Circuit boards enter a mounter on one side and leave on the other. Each side has a large lower cover that bolts flat to the steel side frame. Datum: pillar front y, floor z.
- Front and rear pillars end at y 203 and 1692. The upper cover starts at z 1101.5. The frame's foot is at z 92. Visible seams of about 1 mm.
- M4 threads in the frame: at z 1085, y 247, 657, 1019, 1378, 1649; at z 527 and 548, y 221, 820, 1349; at z 527, y 1674.
- Boards pass through the cover. The conveyor rails that carry them end just behind it, between y 722 and 1188, z 790 and 902; this area must stay open. A motor behind them extends to y 1290. The boards' undersides run at z 900, with parts standing on top.
- A dark plate, 366 x 116 mm, is fixed behind the cover, centred at y 1002, z 636, and shows through it.
- Two 40 mm peep holes look into the base, at y 745 and 1247, z 464.
- Removed by hand for service. 300 a year.

Since the frame gives twelve fixing points on one flat face, the cover can be a flat sheet with no folds. That has a second benefit: with the same hole positions on both sides of the machine, one panel fits left and right.

The twelve points alone would leave the foot loose, though. The lowest are at z 527, so 435 mm of flat sheet would hang free below them: 20 N along the lower edge would bend it out by 2.6 mm, and it could rattle against the frame. So the cover has four more holes, at z 110, y 221, 820, 1349 and 1674, which leave only 18 mm below the screws. The frame's designer is asked for four more M4 threads at the same places on each side.

It's laser-cut from 2 mm DC01 and painted. At 1,487 x 1,008.5 mm it keeps a 1 mm seam to the pillars and to the upper cover. It weighs about 21 kg, so it's best lifted by two people.

The board opening runs from y 720 to 1322 and z 790 to 950, which clears the rails over their whole width range and gives access to the motor. It also lets an arm in to the moving heads, which come to about 50 mm from the cover. So the conveyor's designer is asked for a fixed tunnel outside each opening, with a mouth at most 120 mm high and at least 850 mm from the heads; the machine mustn't run without them. That makes the tunnel about 800 mm long, so it needs a conveyor inside to carry the boards through. The tunnel closes to within 4 mm of the cover, which is flat and free of screws for 100 mm round the opening. Tunnel and conveyor stand on legs of their own, bolted to the floor. Both must come away, with the machine switched off, before anyone reaches for the motor or lifts the cover off. The window for the dark plate is 348 x 98 mm, leaving a 9 mm rim all round for adhesive. Corners have 3 mm radii. Two 40 mm holes sit below, at z 464. The M4 holes are 5 mm, which takes up 0.5 mm each way, less the paint. The usual 4.5 mm would take up only 0.25 mm, and over the 1,453 mm between the outermost holes, the errors of sheet and frame can add up to more.

The model, in OpenSCAD:

```openscad
// Lower panel.

$fn = 96;

WIDE = 5;  // takes up the errors of sheet and frame over the panel's length
SKIN = 2;
WIDTH = 998;
DEPTH = 1895;
WALL_Z = [92, 1440];
OUTER = WIDTH / 2;
SEAM_YS = [203, DEPTH - 203];
SEAM_Z = 1101;
SEAM = 1;
BOARD_OPENING = [[720, 1322], [790, 950]];
DARK_PLATE = [[828, 1176], [587, 685]];
PEEP_YS = [745, 1247];
PEEP_Z = 464;
PEEP_D = 40;
LOWER_PANEL_SCREWS = [
    for (y = [247, 657, 1019, 1378, 1649]) [y, 1085],
    for (y = [221, 820, 1349], z = [110, 527, 548]) [y, z],
    [1674, 110],
    [1674, 527]
];  // the row at z 110 holds the foot

PANEL_Y = [SEAM_YS[0] + SEAM, SEAM_YS[1] - SEAM];

module oblong(us, vs, radius = 0) {
    translate([us[0], vs[0]])
        offset(r = radius)
            offset(delta = -radius)
                square([us[1] - us[0], vs[1] - vs[0]]);
}

module holes(d, points) {
    for (point = points)
        translate(point)
            circle(d = d);
}

// The panel's outline in (y, z), drawn out along X
translate([-OUTER, 0, 0])
    rotate([90, 0, 90])
        linear_extrude(height = SKIN)
            difference() {
                oblong(PANEL_Y, [WALL_Z[0], SEAM_Z - SEAM / 2]);
                for (opening = [BOARD_OPENING, DARK_PLATE])
                    oblong(opening[0], opening[1], 3);
                holes(PEEP_D, [for (y = PEEP_YS) [y, PEEP_Z]]);
                holes(WIDE, LOWER_PANEL_SCREWS);
            }
```
